Lid for a small chamber in which disinfectant is turned into fog. Datum is the chamber's centre, at the top of its flange. The opening is 184 × 106 mm and the flange 220 × 142, with M4 fixings at (±88, ±65), (0, ±65) and (±104, 0). A soft gasket, squeezed from 3 to 2 mm, lies between; closing it takes about 100 N at each fixing.

On top sits a 60 mm square fan, 25 high, centred at (−58, 0), with M4 screws on a 50 mm square. It blows downward. Six atomisers in the chamber's floor, at (±34, ±20) and (±64, 0), throw up jets of liquid; a guard glued under the lid keeps these off the fan. Fog leaves at (0, 14) through an upright pipe, 40 outside and 36 inside, which is lifted out for cleaning; its seal ring is 46 across and 7 high. A float switch with a 20 mm collar, an 8 mm stem and an 18 mm float hangs at (69, −29). The ceiling is 47 mm above the flange, and the fan needs 8 mm of air over it. Constant wet mist. 100 a year.

The lid has to stay flat between its fixings, or the gasket leaks. The longest gap is 88 mm. Eight fixings at 100 N over a 650 mm seal line give 1.2 N/mm. A strip of PVC 18 mm wide and 10 mm thick then bows 0.2 mm at worst, against a squeeze of 1 mm. At 5 mm thick it would be an eighth as stiff, and the gasket could lose more than half its squeeze there.

10 mm also leaves room for the pipe's seal: a pocket 46 mm across and 7 deep, with a 3 mm ledge under it and a 36 mm passage that continues the pipe's bore. Gasket, lid and fan together take 37 of the 47 mm.

PVC stands the disinfectant. The lid is routed from sheet, with a 54 mm opening under the fan and a 20 mm hole for the float. The fan's M4 threads are cut straight into the plastic, as they only hold a light fan.

The part in CadQuery (millimetres):

```python
"""Tub lid. z = 0 is its underside, which lies 2 above the top of the flange."""

import cadquery as cq

CLEAR = {3: 3.4, 4: 4.5, 5: 5.5, 6: 6.6, 8: 9}  # ISO 273, medium
PORT_D = 20
TUB_Y = 296
TUB_FLANGE = (220, 142)
LID_T = 10
TUB_HANGERS = [(x, y) for x in (-88, 88) for y in (-65, 65)]
TUB_SCREWS = [(0, -65), (0, 65), (-104, 0), (104, 0)]
FAN_X = -58
FAN_PITCH = 50
FAN_HOLE = 54
FLOAT_AT = (69, -29)  # clear of the jets
MAST_Y = 310
LINER_D = 40
LINER_WALL = 2
LINER_SEAT = 7
LINER_SOCKET = 46


def both(half):
    return (-half, half)


FAN_SCREWS = [(FAN_X + x, y) for x in both(FAN_PITCH / 2) for y in both(FAN_PITCH / 2)]
LID_OUTLET = (0, MAST_Y - TUB_Y)


def make_tub_lid():
    return (
        cq.Workplane("XY")
        .box(*TUB_FLANGE, LID_T, centered=(True, True, False))
        .edges("|Z")
        .fillet(4)
        .faces(">Z")
        .workplane(origin=(0, 0, LID_T))
        .pushPoints([LID_OUTLET])
        .cboreHole(LINER_D - 2 * LINER_WALL, LINER_SOCKET, LINER_SEAT)  # for the seal of the 40 pipe
        .pushPoints([(FAN_X, 0)])
        .hole(FAN_HOLE)
        .pushPoints([FLOAT_AT])
        .hole(PORT_D)
        .pushPoints(TUB_HANGERS + TUB_SCREWS)
        .hole(CLEAR[4])
        .pushPoints(FAN_SCREWS)
        .hole(4)
    )


result = make_tub_lid()
```
